This block holds one end of an HTD 8M timing belt, 25 mm wide, by its teeth. The teeth have 8 mm pitch, are 5.2 mm wide and 3.4 mm high, and have fillets at their roots. Block and belt sit in a channel 64 mm long and 18.3 mm wide, of which the belt's back takes 2.2 mm; the belt stands on edge, with its back against the channel's side wall. The channel's floor has three M6 threads, 20 mm apart, on a line 11.85 mm from that wall, and the screws are driven from above. The belt is tensioned to 600 N and the drive adds up to 1,500 N, so it pulls up to 2,100 N along the channel. A rig needs two, which makes 120 a year.

At 8 mm pitch the 64 mm channel has room for eight teeth, so each carries 2,100 / 8 = 263 N. Over 25 × 3.4 mm of flank that is 3.1 MPa, which a polyurethane tooth bears.

The grooves are 5.4 mm wide and 3.6 mm deep, 0.2 mm more than the tooth each way. Their mouths have 0.7 mm chamfers to clear the fillets at the belt's roots.

The block is 16 mm thick, which leaves 0.1 mm of play in the channel, and 26 mm high, so it covers the belt's whole width. Three 6.6 mm holes stand upright through it, with 2.7 mm of metal to the nearest groove floor. The M6 screws press the block on the channel's floor: at 6 kN each and friction of 0.15 they hold 2,700 N.

6061-T6 is milled from block in two set-ups, the grooves with a ball mill.

The model, in build123d:

```python
"""Belt grip. Has a groove for each of eight teeth of the HTD 8M belt, chamfered for the fillets at their roots.
x runs along the channel from its middle; the channel's floor lies at z = 36, and the wall behind the belt at y = 33.35."""

from build123d import *

CLEARANCE = {2.5: 2.9, 3: 3.4, 4: 4.5, 5: 5.5, 6: 6.6, 8: 9, 10: 11}
BELT_Z = 49
BELT_W = 25
BELT_PITCH = 8
GROOVE_D = 5.4
GROOVE_DEPTH = 3.6
TIP_R = 0.7
PULLEY_D = 62.3
ANCHOR_L = 64
GRIP_T, GRIP_H, GRIP_SCREW_Y, GRIP_SCREW_PITCH = 16, BELT_W + 1, 21.5, 20
DOWN = (Align.CENTER, Align.CENTER, Align.MAX)


def row_of(count, pitch):
    return [(k - (count - 1) / 2) * pitch for k in range(count)]


def drilled(places, d, depth):
    with Locations(*places):
        Cylinder(d / 2, depth, align=DOWN, mode=Mode.SUBTRACT)


GRIP_Z = BELT_Z - GRIP_H / 2
GRIP_SCREWS = [Pos(x, GRIP_SCREW_Y, GRIP_Z + GRIP_H) for x in row_of(3, GRIP_SCREW_PITCH)]
GRIP_GROOVES = row_of(ANCHOR_L // BELT_PITCH, BELT_PITCH)

face = PULLEY_D / 2
with BuildPart() as grip:
    with BuildSketch(Plane.XY.offset(GRIP_Z)) as plan:
        with Locations((0, face)):
            Rectangle(ANCHOR_L, GRIP_T, align=(Align.CENTER, Align.MAX))
        with Locations(*[(x, face) for x in GRIP_GROOVES]):
            RectangleRounded(GROOVE_D, 2 * GROOVE_DEPTH, 2.5, mode=Mode.SUBTRACT)
        chamfer(plan.vertices().group_by(Axis.Y)[-1].sort_by(Axis.X)[1:-1], TIP_R)
    extrude(amount=GRIP_H)
    drilled(GRIP_SCREWS, CLEARANCE[6], GRIP_H)

result = grip.part
```
